A round cast cover closes the motor end of a robot's shoulder, and this seal keeps coolant mist and swarf out between the two machined faces. From the common axis, the shoulder's opening is 130 mm across and its face 153.6; the cover is 154 mm across with a rim 6 mm wide, widened to bosses at four M4 screws on a 142 mm circle, 90° apart. The faces stand 0.8 mm apart when the screws are tight, the cover comes off for service, grease may reach the joint, and 300 arms a year each take one.

Grease and coolant call for NBR. I cut it from 1 mm sheet: closing to the 0.8 mm gap squeezes it by a fifth. A laser needs no die, which suits a few hundred flat rings.

The outside is 153.5 mm, a quarter of a millimetre inside the cover's edge all round, so nothing shows or catches until the screws are tightened. Then it does show: rubber keeps its volume, so the 5.75 mm under the rim spreads to about 7.2 mm, and with half of the growth going outward the edge stands about 0.5 mm proud of the cover. At the screw bosses the whole 11.75 mm is squeezed and spreads to about 14.7 mm, so there the edge stands up to 1.2 mm proud. It still seals, but for an edge that stays inside, the outside must be cut to 150 mm. The 10 mm then squeezed at the bosses grows 1.25 mm outward and ends 0.75 mm inside the cover's edge, with 1.75 mm of rubber cut outside each screw hole. The opening matches the shoulder's 130 mm. As drawn, that leaves a band 11.75 mm wide, which covers the cover's narrow rim and still has at least 3.5 mm of rubber on both sides of each 4.5 mm screw hole. With four equal holes and no front or back, it can't be fitted wrongly.

The part in build123d (millimetres):

```python
"""Shoulder gasket."""

import math
from typing import NamedTuple
from build123d import *

UPRIGHT = Plane.XY
GASKET = 1
CLEARANCE = {3: 3.4, 4: 4.5, 5: 5.5, 6: 6.6, 8: 9, 10: 11}
COUNTERBORE = {3: 6, 4: 8, 5: 10, 6: 11, 8: 14, 10: 18}
DRILL_POINT = 140
SHOULDER_RIGHT = 97
SHOULDER_END = 128
SHOULDER_ROOM, SHOULDER_COVER_CIRCLE = 130, 142


class Holes(NamedTuple):
    """Like holes at spots of a plane. They start at a station on its normal and run one way (1 or -1)."""
    plane: Plane
    spots: list
    at: float
    way: int
    d: float
    depth: float
    thread: int = 0
    tapped: float = 0
    sink: float = 0
    sunk: float = 0
    reamer: float = 0
    reamed: float = 0
    point: float = DRILL_POINT

    def places(self, down=0.0):
        """One for each hole, so far down it, with z pointing out."""
        return [Plane(self.plane.from_local_coords((u, v, self.at + self.way * down)), self.plane.x_dir, self.plane.z_dir * -self.way).location for u, v in self.spots]


def circle(d, count, first=0.0, about=(0, 0)):
    turns = [math.radians(first + 360 * k / count) for k in range(count)]
    return [(about[0] + d / 2 * math.cos(t), about[1] + d / 2 * math.sin(t)) for t in turns]


def clear(plane, spots, at, way, size, through, sunk=0.0, sink=0.0):
    return Holes(plane, spots, at, way, CLEARANCE[size], through + 0.5, sink=(sink or COUNTERBORE[size]) if sunk else 0, sunk=sunk)


def discs(d, spots=((0, 0),)):
    with BuildSketch() as sketch:
        with Locations(*spots):
            Circle(d / 2)
    return sketch.sketch


def pad(sketch, plane, start, end, taper=0.0, mode=Mode.ADD):
    """Extrudes a sketch between two stations."""
    extrude(plane.offset(start).from_local_coords(sketch), abs(end - start), dir=plane.z_dir * math.copysign(1, end - start), taper=taper, mode=mode)


def pocket(sketch, plane, start, end, taper=0.0):
    pad(sketch, plane, start, end, taper, Mode.SUBTRACT)


SHOULDER_COVER_SPOTS = circle(SHOULDER_COVER_CIRCLE, 4)


class RoundCover(NamedTuple):
    d: float
    high: float
    circle: float
    wall: float = 5
    notch: float = 12
    flare: float = 25
    seat: float = 6
    floor: float = 7

    def holes(self):
        return clear(UPRIGHT, circle(self.circle, 4), self.floor, -1, 4, self.floor, self.floor - self.seat, 9)


SHOULDER_COVER = RoundCover(154, SHOULDER_END - SHOULDER_RIGHT - 1, SHOULDER_COVER_CIRCLE)


def sheet(shape, thick, *openings):
    with BuildPart() as part:
        pad(shape, UPRIGHT, 0, thick)
        for opening in openings:
            pocket(opening, UPRIGHT, 0, thick)
    return part.part


result = sheet(discs(SHOULDER_COVER.d - 0.5), GASKET, discs(SHOULDER_ROOM), discs(CLEARANCE[4], SHOULDER_COVER_SPOTS))
```
